Part wanted: the member that carries a humanoid's whole upper body on its waist drive. 20 a year.

Datum: centre of the drive's rear-facing output; x sideways, z up.

- Drive: spigot 50 mm, eight M6 on a 70 mm circle, one 5 mm dowel at the bottom of that circle.
- Two shoulder plates end flush with the output face. M6 threads at x ±112, z 150, 205 and 308.
- On the rear: a circuit board on M3 posts at x ±60, z 145 and 215; two contactors on M3 screws at x ±30, z 239 and 265; two 40 mm fans at x ±78, z 262, which blow through.
- On the front: a resistor on M3 screws at x ±20, z 112.
- Leads pass through at x ±86, z 156 to 214, and from plugs at x ±27.5, z 277. The neck's two pass at about x ±50 and the computer's near the middle, all at about z 300. The resistor's passes in a grommet for a 9 mm hole at x -34 (the robot's right), z 126. The legs' trunk, 9 mm thick, comes through the drive's hollow middle.
- A deck closes the chest at z 333.
- Load: about 105 N m forward with both arms stretched out and loaded, and 157 N m about the drive's axis.

All the neighbours meet in one plane, so a single flat plate can join them. It is milled from 10 mm 7075.

The forward moment decides the thickness. Just above the drive the plate is only 84 mm wide, with a section modulus of 84 × 10² / 6 = 1,400 mm³. So 105 N m gives 75 MPa. At 6 mm it would be 208 MPa, with far more sway.

From a disc of 42 mm radius round the drive, the outline widens to 236 mm to reach both shoulder plates, and ends at z 320 below the deck. The drive's M6 heads are sunk, so they don't stand out behind; the six at the shoulder plates do, by 6 mm.

The openings follow the equipment: 36 mm holes for the fans, 28 mm slots for the battery's leads, and slots from the shoulder plugs up into a long cross slot. A window of 106 by 76 behind the circuit board saves mass. The board's screws pass through its posts straight into the plate.

The part in CadQuery (millimetres):

```python
"""Spine. x and z run from the drive's axis, and y to the rear; the drive's output face lies at y = 58."""

import math
import cadquery as cq

LEAD = 0.5
CLEAR = {3: 3.4, 6: 6.6}
SINK = {6: 11}  # counterbores, 0.5 deeper than the head
WAIST_Z = 1095
SHOULDER_Z = 1372
LARGE = dict(
    wall=12, gap=2, output_r=42, spigot=50, output_circle=70, output_screw=6, output_count=8, dowel=5,
    length=88, socket_axis=4.5)
MEDIUM = dict(cable_bore=9)
WAIST_BACK = 56
SHOULDER_RISE, SHOULDER_FACE = SHOULDER_Z - WAIST_Z, 120
FRAME_X = SHOULDER_FACE - LARGE["gap"] - LARGE["wall"] / 2
FRAME_LOW = 137
SPINE_Y = WAIST_BACK + LARGE["gap"]
SPINE = 10
SPINE_BACK = SPINE_Y + SPINE
SPINE_SCREWS = (150, 205, 308)
POWER_HOLES = ((-60, -35), (60, -35), (-60, 35), (60, 35))
POWER_Z = 180
CONTACTOR_FEET = ((0, -13), (0, 13))
CONTACTOR_AT = (30, 252)
FAN_FEET = ((-16, -16), (16, 16))
FAN_AT = (78, 262)
DUMP_FEET = ((-20, 0), (20, 0))
DUMP_Z = 112
DUMP_FEED = (-34, 126)


def belt(*wheels):
    """An outline that runs anticlockwise round wheels (u, v, r): a negative r is a hollow."""
    runs = []
    for a, b in zip(wheels, wheels[1:] + wheels[:1]):
        du, dv = b[0] - a[0], b[1] - a[1]
        out = math.atan2(dv, du) - math.acos((a[2] - b[2]) / math.hypot(du, dv))
        runs.append([(u + r * math.cos(out), v + r * math.sin(out)) for u, v, r in (a, b)])
    first, end = runs[0]
    outline = cq.Workplane("XZ", origin=(0, SPINE_Y, 0)).moveTo(*first).lineTo(*end)
    for start, end in runs[1:]:
        outline = outline.tangentArcPoint(start, relative=False).lineTo(*end)
    return outline.tangentArcPoint(first, relative=False).close()


def mirrored(points):
    return [(side * x, z) for x, z in points for side in (-1, 1)]


def on_spine(points, x=0, z=0):
    """Points on the spine; a point's second number runs downward."""
    return [(x + u, z - v) for u, v in points]


u, edge = LARGE, FRAME_X + LARGE["wall"] / 2
plug = SHOULDER_FACE - u["length"] - u["socket_axis"]

window = (
    cq.Workplane("XZ", origin=(0, SPINE_Y, 0))
    .center(0, POWER_Z)
    .rect(106, 76)
    .extrude(-SPINE)
    .edges("|Y")
    .fillet(12)
)

spine = (
    belt((0, 0, u["output_r"]), (66, 98, -24), (edge - 8, FRAME_LOW + 4, 8), (edge - 8, 312, 8),
         (8 - edge, 312, 8), (8 - edge, FRAME_LOW + 4, 8), (-66, 98, -24))
    .extrude(-SPINE)
    .cut(window)
)

# slots
spine = (
    spine
    .pushPoints([(0, 299)]).slot2D(160 + 22, 22).cutBlind(-SPINE)
    .pushPoints(mirrored([(plug, (SHOULDER_RISE + 299) / 2)]))
    .slot2D(299 - SHOULDER_RISE + 15, 15, 90).cutBlind(-SPINE)
    .pushPoints(mirrored([(86, (156 + 214) / 2)])).slot2D(214 - 156 + 28, 28, 90).cutBlind(-SPINE)
)

# plain holes
spine = (
    spine
    .pushPoints(mirrored([FAN_AT])).hole(36)
    .pushPoints(mirrored(on_spine(FAN_FEET, *FAN_AT))).hole(3)
    .pushPoints(mirrored(on_spine(CONTACTOR_FEET, *CONTACTOR_AT))).hole(CLEAR[3])
    .pushPoints(mirrored([(FRAME_X, z) for z in SPINE_SCREWS])).hole(CLEAR[6])
    .pushPoints(on_spine(POWER_HOLES, 0, POWER_Z)).hole(3)
    .pushPoints(on_spine(DUMP_FEET, 0, DUMP_Z)).hole(CLEAR[3])
    .pushPoints([DUMP_FEED]).hole(MEDIUM["cable_bore"])
)

# the output face's seat: spigot bore with a lead-in at its mouth, dowel hole and screw holes
spine = (
    spine
    .pushPoints([(0, 0)]).cskHole(u["spigot"], u["spigot"] + 2 * LEAD, 90)
    .pushPoints([(0, -u["output_circle"] / 2)]).hole(u["dowel"] + 0.1)
    .copyWorkplane(cq.Workplane(cq.Plane((0, SPINE_BACK, 0), (1, 0, 0), (0, 1, 0))))
    .polarArray(u["output_circle"] / 2, 180 / u["output_count"], 360, u["output_count"])
    .cboreHole(CLEAR[u["output_screw"]], SINK[u["output_screw"]], u["output_screw"] + 0.5)
)

result = spine
```
